On a lift carriage, a small stepper sits on a bridge above a sliding fork plate. Four supports hold the bridge; four are needed a year.

- They stand between the carriage plate and the underside of the bridge, 33 mm apart, on a rectangle of 66 by 24 mm.
- An M3 x 45 screw runs down through the 5 mm bridge and each support into a thread in the carriage.
- The fork plate slides between the two pairs. Its nearest edge passes 6 mm from a support's axis.
- The motor weighs 0.28 kg and gives up to 0.3 N m.
- Its heat must reach the carriage through the supports during eight-hour days.
- The four must be equal in length, so that the motor stands square.

These are plain tubes, but they are also the motor's cooling path, which rules out plastic. I turn them from 6061, 8 mm outside and 3.4 mm inside, and face them to 33 mm.

Each has a section of π/4 × (8² - 3.4²) = 41 mm². Four of them, 33 mm long, pass heat with about 1.2 K for each watt, so the carriage works as the motor's heat sink.

The 8 mm diameter leaves 2 mm to the fork plate at its nearest. The screw clamps the tube end to end, so the tube needs no thread of its own. With 38 mm of bridge and spacer under its head, the 45 mm screw still has 7 mm for the carriage.

I face all four to the same stop. A 0.3 mm chamfer on the outer edges keeps burrs from tilting the bridge.

The part in OpenSCAD (millimetres):

```openscad
// Bridge spacer.

$fn = 96;

M3_CLEAR = 3.4;
RUNNER_TOP = 16;
CARRIAGE_Z = 65;
CARRIAGE = 8;
FORK_Z = CARRIAGE_Z + CARRIAGE + RUNNER_TOP;
FORK = 8;
FORK_TOP = FORK_Z + FORK;
BRIDGE_Z = FORK_TOP + 9;

outside = 8;
inside = M3_CLEAR;
length = BRIDGE_Z - CARRIAGE_Z - CARRIAGE;

// A round piece, from the (diameter, z) corners of its half section.
module round_piece(points) {
    rotate_extrude()
        polygon([for (p = points) [p[0] / 2, p[1]]]);
}

round_piece([
    [inside, 0],
    [outside - 0.6, 0],
    [outside, 0.3],
    [outside, length - 0.3],
    [outside - 0.6, length],
    [inside, length]
]);
```
